- Links two crossing slides in a benchtop pipetting machine: it shifts 4.5 mm to front and back, and carries the labware deck, which runs left and right.
- Datum: midway between all carriages; x right, y back, z up from the lower carriages' faces.
- Below: carriages at x ±80, M3 threads on a 20 mm square.
- Above, at z 11: deck carriages at x ±44, 46 x 40 mm, M3 threads 15 x 28 mm apart.
- Deck motor, underneath: axis at y 25, pilot 22 mm, M3 threads on a 31 mm square. Its pinion drives the deck's rack.
- Drive lug, underneath: M4 threads at x -55 and -37, y -28.
- Fixed 5 mm stop pin at y -52; 5 mm sensor at (0, -19).
- Flat roof on top, M3 screws at (±86, ±40).
- Surrounding opening: 195 x 123 mm, centred on y -6.
- Load 1,000 N down, midway; stray ethanol; 200 a year.

One piece has to hold two slides and a pinion in true relation, so this is a single 192 x 112 x 12 mm plate, milled from 6061-T6.

- **Mesh:** the deck carriages sit in pockets 1 mm deep, against front walls at y -20. The motor's 22.1 mm hole is in the same plate, so walls and hole together fix the 25 mm from rail to pinion axis.
- **Pocket length:** 50 mm for a 46 mm carriage, which keeps the 2 mm corner radii clear of it.
- **Travel:** the stop pin's slot is 14 mm long, and (14 - 5) / 2 = 4.5 mm each way.
- **Screw heads** on top are sunk, because the roof lies flat there.
- **Strength:** each deck carriage passes 500 N to a lower carriage 36 mm further out, which bends the plate with 18 N·m. At x 0 the holes leave 71 mm of width: 18,000 / (71 x 12² / 6) = 11 MPa.

The part in CadQuery (millimetres):

```python
"""Saddle. The origin is the middle of the plate's underside, 6 mm in front of the brief's datum."""

import cadquery as cq


def pair(half, about=0):
    return [about - half, about + half]


def about_each(half, middles):
    return [v for middle in middles for v in pair(half, middle)]


def grid(xs, ys):
    return [(x, y) for x in xs for y in ys]


PLATE = 12
CROSS_GUIDE_ACROSS, CROSS_GUIDE_ALONG = 20, 20
DECK_GUIDE_CAR_W, DECK_GUIDE_ACROSS, DECK_GUIDE_ALONG = 40, 28, 15
DECK_MOTOR_PILOT, DECK_MOTOR_HOLES = 22, 31
SENSOR_D = 5
CROSS_TRAVEL = 4.5
DECK_CARS = pair(44)
PINION_Y = 25
DECK_SENSOR = (0, -19)
CAR_SEAT, CAR_SEAT_DEPTH = (50, 41, 2), 1  # the carriages lie against the seats' front walls, which sets the mesh of the pinion
CAR_SEAT_Y = (CAR_SEAT[1] - DECK_GUIDE_CAR_W) / 2
SADDLE_W, SADDLE_L = 192, 112
SADDLE_Y = -6
RISER_X, RISER_L = 80, 96
CROSS_T = 8
STOP_D = 5
STOP_SLOT = (10, STOP_D + 2 * CROSS_TRAVEL, 3.5)
STOP_Y = -(RISER_L + CROSS_T) / 2
LUG_X, LUG_Y = -46, -28
CLEARANCE = {3: 3.4, 4: 4.5}
COUNTERBORE = {3: 6.5, 4: 8}

# Places of the screws, seen from the saddle
SADDLE_SCREWS = grid(about_each(CROSS_GUIDE_ACROSS / 2, pair(RISER_X)), pair(CROSS_GUIDE_ALONG / 2, -SADDLE_Y))
DECK_MOTOR_SCREWS = grid(pair(DECK_MOTOR_HOLES / 2), pair(DECK_MOTOR_HOLES / 2, PINION_Y - SADDLE_Y))
DECK_CARRIAGE_SCREWS = grid(about_each(DECK_GUIDE_ALONG / 2, DECK_CARS), pair(DECK_GUIDE_ACROSS / 2, -SADDLE_Y))
LUG_SCREWS = grid(pair(9, LUG_X), [LUG_Y - SADDLE_Y])
DRIP_PLATE_SCREWS = grid(pair(86), pair(40, -SADDLE_Y))


def pocket(size, depth, spots):
    """Rounded pockets from the top of the plate down."""
    width, length, radius = size
    return (
        cq.Workplane("XY", origin=(0, 0, PLATE - depth))
        .pushPoints(spots)
        .rect(width, length)
        .extrude(depth)
        .edges("|Z")
        .fillet(radius)
    )


saddle = (
    cq.Workplane("XY")
    .box(SADDLE_W, SADDLE_L, PLATE, centered=(True, True, False))
    .cut(pocket(STOP_SLOT, PLATE, [(0, STOP_Y - SADDLE_Y)]))
    .cut(pocket(CAR_SEAT, CAR_SEAT_DEPTH, [(x, CAR_SEAT_Y - SADDLE_Y) for x in DECK_CARS]))
)

# Holes from the top
saddle = (
    saddle.copyWorkplane(cq.Workplane("XY", origin=(0, 0, PLATE)))
    .pushPoints([(0, PINION_Y - SADDLE_Y)])
    .hole(DECK_MOTOR_PILOT + 0.1)
    .pushPoints(SADDLE_SCREWS)
    .cboreHole(CLEARANCE[3], COUNTERBORE[3], 5)
    .pushPoints(DECK_MOTOR_SCREWS)
    .cboreHole(CLEARANCE[3], COUNTERBORE[3], 3.5)
    .pushPoints(LUG_SCREWS)
    .cboreHole(CLEARANCE[4], COUNTERBORE[4], 4.5)
    .pushPoints(DECK_CARRIAGE_SCREWS)
    .hole(CLEARANCE[3])
    .pushPoints(DRIP_PLATE_SCREWS)
    .hole(3)
    .pushPoints([(DECK_SENSOR[0], DECK_SENSOR[1] - SADDLE_Y)])
    .hole(SENSOR_D)
)

# The heads of the deck carriage screws sink into the underside
saddle = saddle.cut(
    cq.Workplane("XY")
    .pushPoints(DECK_CARRIAGE_SCREWS)
    .circle(COUNTERBORE[3] / 2)
    .extrude(4)
)

result = saddle
```
